This is the housing under a small desk robot arm, 100 a year, used indoors; it passes the arm's 3.9 N m tilting moment and 1 N m twist down to a 123.2 × 115.2 × 1.5 mm floor plate, whose underside lies 3 mm above the table and whose M3 screws stand at x ±57.5, y ±53.5 mm from the arm's turning axis. On top, 48 mm above the table, sits a bearing housing with five M3 screws on a 38 mm radius (the first at the rear, then every 72°) and two 3 mm dowels on the same radius at 54° and 198° from the x axis, standing 4 mm out; a servo with ears 20 × 54.5 mm, centred 10.1 mm in front of the axis, must pass in from below, beside five flat leads. The floor plate goes in from below with its board's sockets at the rear, 15.6 × 8.3 mm at x = 21 and 12.1 × 11 mm at x = −25, both from 10.6 mm up, and an M6 switch sits on the left at y = 20, 22 mm up.

The box has to be stiff where five screws pull and open where servo, leads and plugs pass. A mould doesn't pay for 100 a year, so it is printed in ABS, standing on its top, and the 2.1 mm walls rise without supports.

The tilting moment pulls the most loaded screw with 2 × 3.9 / (5 × 0.038) = 41 N. A 2.3 mm top alone would flex, so a pair of ribs 5 mm deep beside each screw leads the force to the walls.

A 59 mm hole, widened by a 22 × 56.5 mm window, passes leads and servo. One dowel seat is round and the other a slot, so the second dowel only sets the angle. Both are blind, so a dowel can't drop onto the board.

The socket openings run out at the lower rim, so no bridge has to be printed. The sockets themselves end 0.4 mm inside the wall, and come in with the floor plate. Corner posts take inserts for the floor screws. A lozenge relief is raised 0.5 mm on the sides but sunk on top, which keeps the bed face flat.

The part in CadQuery (millimetres):

```python
"""Base box."""

import math
import cadquery as cq

M3_CLEAR = 3.4
M3_INSERT = 4
PILOT_PLAY = 0.1  # round a dowel
BOX_W, BOX_H, BOX_LIFT = 128, 48, 0.7
BOX_D, BOX_WALL, BOX_TOP = 120, 2.1, 2.3
TREAD_PITCH, TREAD_L, TREAD_W, TREAD_H = 9, 6.5, 1.6, 0.5
BOX_HOLE_R, EAR_ROOM = 29.5, 1  # for the leads, and for the base servo, which goes in from below
TOP_RIB_T, TOP_RIB_H, TOP_RIB_SPAN = 1.8, 5, 9  # a pair beside each of the housing's screws takes the arm's moment to the walls
POST_R, POST_H, POST_SCREW = 11, 7.5, (57.5, 53.5)  # corner posts
FOOT_H = 3
FLOOR_T = 1.5
STANDOFF_H = 6
SWITCH_Y, SWITCH_Z, SWITCH_HOLE = 20, 22, 6.2
BOARD_T = 1.6
SUPPLY_X = 21
USB_X = -25
XT_W = 15.6
XT_H = 8.3
USB_W = 12.1
USB_H = 11
WINDOW_PLAY = 0.6  # round each socket; the notches in the box's rear wall are open to the rim, and so print without a bridge
BOLT_R = 38
BOLTS = 5
BOLT_START = 90
BOSS_D = 8
PIN_D = 3
DOWEL_ANGLES = (54, 198)
DOWEL_BOSS_H = 5.9
DOWEL_ROOM = 4.7

SERVO_LENGTH = 40.4
SERVO_EARS = 54.5  # length over the ears
SERVO_EAR_W = 20
SERVO_AXIS = 10.1  # from the nearer end
SERVO_MID = SERVO_AXIS - SERVO_LENGTH / 2
FLOOR_TOP = FOOT_H + FLOOR_T
BOARD_Z = FOOT_H + STANDOFF_H
SOCKET_WINDOWS = [(x, 0, w + 2 * WINDOW_PLAY, 2 * (BOARD_Z + BOARD_T + h + WINDOW_PLAY)) for x, w, h in ((SUPPLY_X, XT_W, XT_H), (USB_X, USB_W, USB_H))]  # centred on the table
BOLT_ANGLES = [BOLT_START + k * 360 / BOLTS for k in range(BOLTS)]


def polar(r, angle):
    return (r * math.cos(math.radians(angle)), r * math.sin(math.radians(angle)))


def four(x, y):
    return [(a * x, b * y) for a in (-1, 1) for b in (-1, 1)]


DOWELS = [polar(BOLT_R, a) for a in DOWEL_ANGLES]
HOUSING_SCREWS = [polar(BOLT_R, a) for a in BOLT_ANGLES]


def round_holes(body, points, d, z0, z1):
    """Drills the body between two levels."""
    return body.cut(cq.Workplane(origin=(0, 0, z0)).pushPoints(points).circle(d / 2).extrude(z1 - z0))


def tread(width, height):
    """Places (x, y, angle) of slanted lozenges in rows that lean left and right in turn, on a face of that size."""
    step = TREAD_PITCH / 2
    nx, ny = int((width - TREAD_L) / 2 / step), int((height - 0.75 * TREAD_L) / 2 / step)
    return [(i * step, j * step, 45 if j % 2 else -45) for i in range(-nx, nx + 1) for j in range(-ny, ny + 1) if (i + j) % 2 == 0]


lozenge = (
    cq.Workplane()
    .moveTo(-TREAD_L / 2, 0)
    .threePointArc((0, TREAD_W / 2), (TREAD_L / 2, 0))
    .threePointArc((0, -TREAD_W / 2), (-TREAD_L / 2, 0))
    .close()
    .extrude(TREAD_H)
    .val()
)


def lozenges(plane, places):
    """Lozenges that stand on a plane."""
    return [lozenge.moved(cq.Location(plane) * cq.Location((x, y, 0), (0, 0, 1), angle)) for x, y, angle in places]


inside_w, inside_d, ceiling = BOX_W - 2 * BOX_WALL, BOX_D - 2 * BOX_WALL, BOX_H - BOX_TOP
mid = (BOX_H + BOX_LIFT) / 2
inside = cq.Workplane().box(inside_w, inside_d, ceiling, centered=(True, True, False))
box = cq.Workplane(origin=(0, 0, mid)).box(BOX_W, BOX_D, BOX_H - BOX_LIFT).cut(inside)

# corner posts for the floor plate
for x, y in four(inside_w / 2, inside_d / 2):
    post = (
        cq.Workplane("XZ", origin=(x, y, FLOOR_TOP))
        .polyline([(0, 0), (POST_R, 0), (POST_R, POST_H), (0, POST_H + 1.4 * POST_R)])
        .close()
        .revolve(360, (0, 0, 0), (0, 1, 0))
    )
    box = box.union(post.intersect(inside))

# ribs under the top
ribs = (
    cq.Workplane(origin=(BOX_HOLE_R + BOX_W / 4, 0, ceiling - TOP_RIB_H / 2))
    .rarray(1, TOP_RIB_SPAN, 1, 2)
    .box(BOX_W / 2, TOP_RIB_T, TOP_RIB_H)
)
for angle in BOLT_ANGLES:
    box = box.union(ribs.rotate((0, 0, 0), (0, 0, 1), angle).intersect(inside))

box = round_holes(box, four(*POST_SCREW), M3_INSERT, FLOOR_TOP, FLOOR_TOP + POST_H)

# blind seats keep the dowels off the board
box = box.union(cq.Workplane(origin=(0, 0, BOX_H)).pushPoints(DOWELS).circle(BOSS_D / 2).extrude(-DOWEL_BOSS_H))

box = round_holes(box, [(0, 0)], 2 * BOX_HOLE_R, ceiling, BOX_H)
box = box.cut(
    cq.Workplane(origin=(0, SERVO_MID, ceiling))
    .rect(SERVO_EAR_W + 2 * EAR_ROOM, SERVO_EARS + 2 * EAR_ROOM)
    .extrude(BOX_TOP)
    .edges("|Z")
    .fillet(2 * EAR_ROOM)
)
box = round_holes(box, HOUSING_SCREWS, M3_CLEAR, ceiling, BOX_H)
box = round_holes(box, DOWELS[:1], PIN_D + 2 * PILOT_PLAY, BOX_H - DOWEL_ROOM, BOX_H)

# the second dowel only clocks the housing
pin_hole = PIN_D + 2 * PILOT_PLAY
box = box.cut(
    cq.Workplane(origin=(*DOWELS[1], BOX_H))
    .slot2D(1 + pin_hole, pin_hole, sum(DOWEL_ANGLES) / 2 + 90)
    .extrude(-DOWEL_ROOM)
)

box = box.cut(cq.Workplane("YZ", origin=(-BOX_W / 2, SWITCH_Y, SWITCH_Z)).circle(SWITCH_HOLE / 2).extrude(BOX_WALL))

# notches for the supply's and the USB plug
for x, z, w, h in SOCKET_WINDOWS:
    box = box.cut(
        cq.Workplane("XZ", origin=(x, BOX_D / 2, z))
        .rect(w, h)
        .extrude(BOX_WALL)
        .edges("|Y")
        .fillet(WINDOW_PLAY)
    )

sides = []
for normal, reach, width, fittings in (((0, -1, 0), BOX_D / 2, BOX_W, []), ((0, 1, 0), BOX_D / 2, BOX_W, [(-x, *rest) for x, *rest in SOCKET_WINDOWS]),
                                       ((1, 0, 0), BOX_W / 2, BOX_D, []), ((-1, 0, 0), BOX_W / 2, BOX_D, [(-SWITCH_Y, SWITCH_Z, TREAD_PITCH, TREAD_PITCH)])):
    side = cq.Plane(origin=(normal[0] * reach, normal[1] * reach, mid), xDir=(-normal[1], normal[0], 0), normal=normal)
    sides += lozenges(side, [(x, y, angle) for x, y, angle in tread(width, BOX_H - BOX_LIFT)
                             if all(2 * abs(x - u) > w + TREAD_L or 2 * abs(y + mid - z) > h + TREAD_L for u, z, w, h in fittings)])

# the tread on the top is sunk, so that this face can lie on the printer's bed
top = lozenges(cq.Plane(origin=(0, 0, BOX_H - TREAD_H), xDir=(1, 0, 0), normal=(0, 0, 1)),
               [(x, y, angle) for x, y, angle in tread(BOX_W, BOX_D) if math.hypot(x, y) > BOLT_R + (BOSS_D + TREAD_L) / 2 + 2])
box = box.cut(cq.Compound.makeCompound(top), clean=False)
box = box.union(cq.Compound.makeCompound(sides), clean=False)

result = box
```
